The track of a toy tank needs a driving wheel, pushed by hand on a bought gear motor. Two per tank make 40,000 a year.

All distances are inboard from the track's middle plane. The motor's plastic shaft ends at 9 mm. It is 5.4 mm in diameter with two flats 3.7 mm apart, and the flats run back 8.9 mm from its end. The gearbox face is at 18.1 mm. From 12 mm on, a clamp's edge passes 6.5 mm from the shaft's axis.

The track has 14.4 mm links with hinges 18.8 mm from the axis, inner faces on the hinge line, a 2.7 mm slot behind each hinge, and guide eyes 15.4 mm apart. A neighbouring wheel limits the radius to 20 mm.

Stall torque is 80 N mm, in both directions; unloaded, the shaft turns at up to 230 rpm. A child must be able to push it on with less than 40 N and pull it off again. Moulds open one way.

At stall the track pulls with 80 / 18.8 = 4.3 N, and friction on a smooth rim would not carry that reliably. So eight ribs across the rim push in the link slots. They are 2 mm high, 2.2 mm wide at the foot before its fillets and 0.8 mm at the tip, and stand 0.5 mm past the hinge line.

The boss reaches 17 mm inboard, 1.1 mm short of the gearbox, and so takes in 8 mm of the shaft. At 7.8 mm diameter it clears the clamp. Its socket has the shaft's flatted shape, so torque does not depend on the press fit.

The socket needs draft to leave its mould pin. I use that: the mouth is loose, and only the last 4 mm or so pinches the flats, by 0.08 mm at the floor. I estimate 25 N to push it on, to be tested.

Behind the shaft's end the boss is cored out, to avoid a thick lump of ABS. Spokes and 1.2 mm walls keep the rest light.

The part in FreeCAD (millimetres):

```python
"""Sprocket. The axis is z, with z = 0 in the track's middle plane; inboard is -z."""

import math
import FreeCAD as App
import Part
from FreeCAD import Vector

DRAFT = 0.6                                   # degrees, on the deep walls of the mouldings
SLOPE = math.tan(math.radians(DRAFT))
GRID = 5
RIBS = 8
RIM_D, RIM_W, WHEEL_WALL = 34.6, 14, 1.2
RIM_DRAFT = 1
RIB_H, RIB_FOOT, RIB_TIP, RIB_BLEND = 2, 2.2, 0.8, 0.9    # the tips stand 0.5 past the track's pitch line
RIB_LEAD, RIB_LEAD_H = 1, 1.5                 # chamfer of a rib's ends, along the axis and down from its tip
FLANGE_D, SPOKE_W, SPOKE_RIB = 29, 3, 1
DISH_D, DISH_DEPTH, DISH_LIP, LIP_ROUND = 15, 2.4, 0.6, 0.4
WALL_BLEND, ROOT_BLEND = WHEEL_WALL / 2, 0.5  # radii of the corners between walls, and at the roots of the spokes' ribs
HUB_D, HUB_BORE, HUB_TOP = 6.6, 4.2, 7.3
RIB_AT_RIM, RIB_AT_HUB, RIB_AT_DISH = 6, 2.6, 0.1         # heights of the spokes' ribs
SPROCKET_BOSS_D, SPROCKET_BOSS_L = 7.8, 17
SPROCKET_GRIP = 0.08                          # the drafted socket grips only the last 4 mm of the flats: about 25 N by hand
LEAD_IN = 0.3
BRACKET_ROWS = (25, 40)
TRACK_Y = 55                                  # from the tank's middle to the track's middle plane
SHAFT_D = 5.4
SHAFT_FLATS = 3.7
SHAFT_L = 37
MOTOR_Y = sum(BRACKET_ROWS) / 2 - GRID

XY = App.Rotation()
XZ = App.Rotation(Vector(1, 0, 0), 90)
YZ = App.Rotation(Vector(1, 1, 1), 120)


def outline(corners, plane):
    """Closed wire through the corners; a corner's third figure is its radius."""
    points = [plane.multVec(Vector(corner[0], corner[1], 0)) for corner in corners]
    ends, arcs = [], []
    for i, corner in enumerate(corners):
        p = points[i]
        if len(corner) < 3:
            ends.append((p, p))
            arcs.append(None)
            continue
        radius = corner[2]
        back = (points[i - 1] - p).normalize()
        ahead = (points[(i + 1) % len(points)] - p).normalize()
        angle = back.getAngle(ahead) / 2
        middle = p + (back + ahead).normalize() * (radius / math.sin(angle) - radius)
        start, end = p + back * (radius / math.tan(angle)), p + ahead * (radius / math.tan(angle))
        ends.append((start, end))
        arcs.append(Part.Arc(start, middle, end).toShape())
    edges = []
    for i, arc in enumerate(arcs):
        edges.append(Part.LineSegment(ends[i - 1][1], ends[i][0]).toShape())
        if arc:
            edges.append(arc)
    return Part.Wire(edges)


def prism(corners, plane, start, length):
    """The outline's face, moved by start and extruded by length."""
    return Part.Face(outline(corners, plane)).translated(start).extrude(length)


def around(shape, count, start=0):
    return [shape.rotated(Vector(0, 0, 0), Vector(0, 0, 1), start + i * 360 / count) for i in range(count)]


def rib_section(z):
    """Section of a driving rib at height z, drafted both ways from the middle plane."""
    r = RIM_D / 2
    foot, sunk, tip = r - WHEEL_WALL / 2, r - 0.25, r + RIB_H
    inset = SLOPE * abs(z)
    lean = (RIB_FOOT - RIB_TIP) / 2 / RIB_H
    tip_y = RIB_TIP / 2 + lean * inset - inset * math.hypot(1, lean)
    edge = [(foot + inset, RIB_FOOT - inset), (sunk - inset, RIB_FOOT - inset),
            (sunk - inset, tip_y + lean * (tip - sunk), RIB_BLEND + inset), (tip - inset, tip_y)]
    wire = outline([(x, -y, *radius) for x, y, *radius in edge] + edge[::-1], XY)
    return wire.translated(Vector(0, 0, z))


def spoked_wheel(boss_d, boss_l):
    """Rim, ribs, spokes, dish and hub; the inner boss is still solid."""
    r, half, wall, dish = RIM_D / 2, RIM_W / 2, WHEEL_WALL, DISH_D / 2
    lean, floor = half * math.tan(math.radians(RIM_DRAFT)), -DISH_DEPTH - WHEEL_WALL
    profile = [(0, -boss_l), (boss_d / 2 - SLOPE * boss_l, -boss_l), (boss_d / 2, floor, WALL_BLEND), (dish - 0.2, floor, WALL_BLEND + wall), (dish, -wall, WALL_BLEND),
               (r - wall - lean, -wall, WALL_BLEND), (r - wall, -half), (r - lean, -half), (r, 0), (r - lean, half), (r - wall, half), (r - wall - lean, 0, WALL_BLEND),
               (dish + DISH_LIP / 2, 0, WALL_BLEND), (dish - DISH_LIP / 2, DISH_LIP, LIP_ROUND), (dish - wall + 0.2, DISH_LIP, LIP_ROUND),
               (dish - wall, -DISH_DEPTH, WALL_BLEND), (HUB_D / 2 + SLOPE * (HUB_TOP + DISH_DEPTH), -DISH_DEPTH, WALL_BLEND),
               (HUB_D / 2, HUB_TOP), (HUB_BORE / 2, HUB_TOP), (HUB_BORE / 2 - SLOPE * HUB_TOP, floor + wall + 0.4, WALL_BLEND), (0, floor + wall + 0.4)]
    wheel = Part.Face(outline(profile, XZ)).revolve(Vector(0, 0, 0), Vector(0, 0, 1), 360)

    for start, inner, high in ((0, HUB_D / 2 - 0.5, RIB_AT_HUB), (360 / RIBS, dish - wall / 2, RIB_AT_DISH)):   # four spoke ribs reach the hub, four the dish
        blade = prism([(-SPOKE_RIB / 2 - lean, floor + wall / 2), (SPOKE_RIB / 2 + lean, floor + wall / 2), (SPOKE_RIB / 2 - lean / 2, half), (lean / 2 - SPOKE_RIB / 2, half)],
                      YZ, Vector(0, 0, 0), Vector(r, 0, 0))
        heel = [(inner, -wall / 2)] if start else [(inner, floor + wall / 2), (dish - wall, floor + wall / 2), (dish - wall / 2, -wall / 2)]
        side = prism(heel + [(r - wall / 2, -wall / 2), (r - wall / 2, RIB_AT_RIM), (inner, high)],
                     XZ, Vector(0, -SPOKE_W, 0), Vector(0, 2 * SPOKE_W, 0))
        wheel = wheel.fuse(around(blade.common(side), RIBS // 2, start))
        # flanks of these four ribs: on the x and y axes first, then between them
        flanks = [f for f in wheel.Faces
                  if isinstance(f.Surface, Part.Plane) and abs(f.normalAt(0, 0).z) < 0.1
                  and (min(abs(f.CenterOfMass.x), abs(f.CenterOfMass.y)) > SPOKE_W / 2) == (start > 0)]
        # a flank's only edge longer than r / 2 is its top
        roots = [e for f in flanks for e in f.Edges if e.Length < r / 2]
        wheel = wheel.makeFillet(ROOT_BLEND, roots)

    # windows between the spokes
    base = Vector(0, 0, -wall)
    ring = Part.makeCylinder(FLANGE_D / 2, wall, base).cut(Part.makeCylinder(dish + WALL_BLEND, wall, base))
    spoke = Part.makeBox(r, SPOKE_W, wall, Vector(0, -SPOKE_W / 2, -wall))
    windows = ring.cut(around(spoke, RIBS))
    wheel = wheel.cut([w.makeFillet(WALL_BLEND, [e for e in w.Edges if e.BoundBox.ZLength > wall / 2])
                       for w in windows.Solids])

    # driving ribs across the rim, chamfered at both ends
    tip = r + RIB_H
    rib = Part.makeLoft([rib_section(-half), rib_section(0), rib_section(half)], True, True)
    lead = prism([(0, -half), (tip - RIB_LEAD_H, -half), (tip + RIB_LEAD_H, 2 * RIB_LEAD - half),
                  (tip + RIB_LEAD_H, half - 2 * RIB_LEAD), (tip - RIB_LEAD_H, half), (0, half)],
                 XZ, Vector(0, -2 * RIB_FOOT, 0), Vector(0, 4 * RIB_FOOT, 0))
    return wheel.fuse(around(rib.common(lead), RIBS)).removeSplitter()


sprocket = spoked_wheel(SPROCKET_BOSS_D, SPROCKET_BOSS_L)
end = Vector(0, 0, -SPROCKET_BOSS_L)
depth = SPROCKET_BOSS_L - (TRACK_Y - MOTOR_Y - SHAFT_L / 2)
opening = 2 * SLOPE * depth

# for the TT shaft, 5.4 with flats of 3.7, which stops on its floor
grip = SHAFT_FLATS - SPROCKET_GRIP
socket = Part.makeCone((SHAFT_D + opening) / 2, SHAFT_D / 2, depth, end)
socket.rotate(Vector(0, 0, 0), Vector(0, 0, 1), 90)           # the seam goes away with the flats
flats = prism([(-(grip + opening) / 2, 0), ((grip + opening) / 2, 0), (grip / 2, depth), (-grip / 2, depth)],
              YZ, end - Vector(SHAFT_D, 0, 0), Vector(2 * SHAFT_D, 0, 0))
sprocket = sprocket.cut(socket.common(flats))
mouth = [e for e in sprocket.Edges
         if abs(e.CenterOfMass.z + SPROCKET_BOSS_L) < 0.01 and e.Length < SPROCKET_BOSS_D]
sprocket = sprocket.makeChamfer(LEAD_IN, mouth)

# cored out behind the shaft's end
core_r, core_l = SHAFT_FLATS / 2 - 0.2, SPROCKET_BOSS_L - DISH_DEPTH - WHEEL_WALL
sprocket = sprocket.cut(Part.makeCone(core_r, core_r - SLOPE * core_l, core_l, end))

result = sprocket
Part.show(result)
```
